The mechanism of this outdoor breaker sits in SF6 under a deep-drawn steel cover. The joint between the cover's flange and the flat front of the tank must hold the gas for years.
- Twelve M8 studs. From the joint's middle they stand at 0 and ±134 mm across, 160 mm above and below; and at ±234 mm across, at heights 0 and ±115 mm.
- A steel sleeve round each stud, 16 mm outside and 4.8 mm high, sets the gap.
- The flange is 2.5 mm thick and 490 x 340 mm outside, with 68 mm corners. Its seat is flat from 440 x 300 mm outward; inside that it curves away.
- The gas is sealed at 0 bar gauge and reaches 0.2 bar in the sun. A bursting disc opens at 0.6 bar.
- Rain, ozone and -30 to +40 °C outside.
- 1,000 a year.

The seal is cut in one piece from 6 mm EPDM sheet, so there is no joint to leak. EPDM stands ozone and stays elastic at -30 °C. It is cut by water jet, which needs no tool and is quick enough for 1,000 a year. A steel-rule die would crush or tear the thin strips outside the stud holes.

The sleeves hold the gap at 4.8 mm, which squeezes the sheet by 1.2 mm, or 20%, however hard the nuts are tightened.

Between the studs the gasket is a band only 8 mm wide. A wider one would need more force for the same squeeze, and the 2.5 mm flange would bow more between studs up to 134 mm apart. The band runs along the studs' lines, on the flat of the flange.

At each stud it widens to an eye 28 mm across with a 16.5 mm hole, which clears the sleeve. That leaves 5.75 mm of rubber on the gas side; at the upper and lower studs, 4 mm of it lie under the flange's curve and are squeezed less. Outside, the eyes are trimmed to the flange's edge, so nothing sticks out. That leaves strips of 1.75 mm at the upper and lower studs, and of only 1.3 mm at the four side studs next to the corners. The gas seal doesn't rest on them, but they tear easily, so the gasket is eased over the sleeves by hand.

The part in build123d (millimetres):

```python
"""Cover gasket."""

from build123d import *

GASKET_SHEET = 6
GASKET_W = 8
GASKET_EYE = 28
GASKET_SPACER_D = 16
COVER_R = 42
FLANGE_W = 490
FLANGE_H = 340
FLANGE_R = 68
COVER_STUDS = [(x, s * 160) for s in (1, -1) for x in (-134, 0, 134)] + [(s * 234, z) for s in (1, -1) for z in (-115, 0, 115)]


def panel(w, h, r=0, at=(0, 0), plane=Plane.XY, turn=0):
    with BuildSketch(plane) as sketch:
        with Locations(at):
            if r == h / 2:
                SlotOverall(w, h, rotation=turn)
            elif r:
                RectangleRounded(w, h, r, rotation=turn)
            else:
                Rectangle(w, h, rotation=turn)
    return sketch.sketch


def discs(d, points=((0, 0),), plane=Plane.XY):
    with BuildSketch(plane) as sketch:
        with Locations(*points):
            Circle(d / 2)
    return sketch.sketch


def pierce(sketch):
    extrude(sketch, 1000, both=True, mode=Mode.SUBTRACT)


def drill(d, points=((0, 0),), plane=Plane.XY, depth=None):
    """Holes square to the plane: through, or so deep along its normal."""
    if depth is None:
        pierce(discs(d, points, plane))
    else:
        extrude(discs(d, points, plane), depth, mode=Mode.SUBTRACT)


def stud_gasket(studs, corner):
    """A narrow band along the studs, with an eye round each stud's spacer"""
    w, h = (2 * max(axis) for axis in zip(*studs))
    with BuildPart() as gasket:
        extrude(panel(w + GASKET_W, h + GASKET_W, corner + GASKET_W), GASKET_SHEET)
        pierce(panel(w - GASKET_W, h - GASKET_W, corner))
        extrude(discs(GASKET_EYE, studs), GASKET_SHEET)
        drill(GASKET_SPACER_D + 0.5, studs)
    return gasket.part


band = stud_gasket(COVER_STUDS, COVER_R + 2 * GASKET_W)
with BuildPart() as gasket:
    add(band)
    extrude(panel(FLANGE_W, FLANGE_H, FLANGE_R), GASKET_SHEET, mode=Mode.INTERSECT)

result = gasket.part
```
